A camera looks out of a pressure housing through this window, at 300 m depth: 3.02 MPa outside, air inside.

The datum is the flat floor of its seat. The seat has a round aperture of 200 mm and a recess 280.4 mm across and 2.5 mm deep. An O-ring of 5 mm cord and 220 mm bore lies in the floor, in a groove that ends at 233 mm. A clamp ring with a 240 mm bore presses on the outer face through a rubber gasket. Its eight M6 screws stand on a 288 mm circle and pass beside the window.

The camera tilts 30 degrees up and down behind it, so the picture must stay clean across the whole aperture. Salt water, sun on deck, repeated dives. Six a year.

Clear, thick and flat: I turn a disc from cast acrylic, face both sides parallel and polish them.

The diameter is 280 mm. It drops into the recess with 0.2 mm a side and passes the clamp screws with 1 mm to spare. Over the 200 mm aperture it rests on a band 40 mm wide, which also covers the O-ring.

Thickness comes from the pressure. As a plate supported at the seal's 110 mm radius, 60 mm gives 1.28 × 3.02 × (110/60)² = 13 MPa. Acrylic breaks at about 65 MPa in a short test, and I want that distance because it creeps and the dives repeat. At 30 mm the stress would be four times as high, 52 MPa.

There are no holes or steps, which would start cracks. The edges have 0.5 mm chamfers. Sea pressure pushes the disc onto its seat, so the clamp only has to close the O-ring.

The part in FreeCAD (millimetres):

```python
"""Window. A plane disc, faced and polished on both sides"""

import FreeCAD as App
import Part
from FreeCAD import Vector

# takes the sea's pressure
d = 280
t = 60
edge = 0.5

disc = Part.makeCylinder(d / 2, t, Vector(0, 0, 0))
rims = [e for e in disc.Edges if isinstance(e.Curve, Part.Circle)]

result = disc.makeChamfer(edge, rims)
Part.show(result)
```
